- Guides the ash drawer of a wood stove. The drawer must slide easily, must not tip when half out, and pulls right out for emptying.
- Datum: the underside of the drawer's tray, which is 172 mm wide, 58 mm high and 440 mm long.
- It runs between two upright steel walls 176 mm apart and 505 mm long.
- Support is needed at the datum on both walls, and a hold-down on both walls 60 mm above it: four places in each stove, 2,000 stoves a year.
- Load: about 40 N with the tray full.
- The user puts the tray back by feel, often not quite straight.
- Hot, dry and full of ash dust, under the grate.

Four places and one simple duty call for a single piece that fits them all. I use an angle of 1.5 mm DC01 steel, laser-cut, bent and painted. A 16 mm flange is spot-welded to the wall, and a 14 mm shelf reaches 12 mm under the tray once the 2 mm of side play is taken off. The same angle upside down, 60 mm higher, holds the tray down with 2 mm of play, so ash dust does not bind it.

The shelf is 400 mm long, and at each end a tongue bends away by 4 mm over 10 mm. That leads in a tray offered slightly high, low or crooked. Only one end does this work in any position, but with both ends alike the piece can be turned for left or right, top or bottom. The tongues stop short of the fold, so they bend freely.

The part in FreeCAD (millimetres):

```python
"""Drawer runner."""

import math

import FreeCAD as App
import Part
from FreeCAD import Vector

INNER = 1.5
RUNNER = (14, 400, 16)
RUNNER_FLARE = (10, 4)

(wide, long, high), (run, drop) = RUNNER, RUNNER_FLARE
y = long / 2 + 2 * INNER


def edge_at(shape, middle):
    return min(shape.Edges, key=lambda e: e.CenterOfMass.distanceToPoint(middle))


profile = [(0, -high), (0, 0), (-wide, 0), (-wide, -INNER), (-INNER, -INNER), (-INNER, -high)]
points = [Vector(px, -long / 2, pz) for px, pz in profile]
angle = Part.Face(Part.makePolygon(points + points[:1])).extrude(Vector(0, long, 0))
angle = angle.makeFillet(INNER, [edge_at(angle, Vector(-INNER, 0, -INNER))])
angle = angle.makeFillet(2 * INNER, [edge_at(angle, Vector(0, 0, 0))])

# flared ends lead in
slope = math.atan2(drop, run)
y_under = y - INNER * math.tan(slope / 2)
y_tip, z_tip = y + run - INNER * math.sin(slope), -drop - INNER * math.cos(slope)
profile = [
    (y + run, -drop), (y, 0), (-y, 0), (-y - run, -drop),
    (-y_tip, z_tip), (-y_under, -INNER), (y_under, -INNER), (y_tip, z_tip),
]
points = [Vector(-wide, py, pz) for py, pz in profile]
flare_wide = wide - 3 * INNER
flared = Part.Face(Part.makePolygon(points + points[:1])).extrude(Vector(flare_wide, 0, 0))
x_mid = -wide + flare_wide / 2
flared = flared.makeFillet(INNER, [edge_at(flared, Vector(x_mid, s * y_under, -INNER)) for s in (-1, 1)])
flared = flared.makeFillet(2 * INNER, [edge_at(flared, Vector(x_mid, s * y, 0)) for s in (-1, 1)])

result = angle.fuse(flared).removeSplitter()
Part.show(result)
```
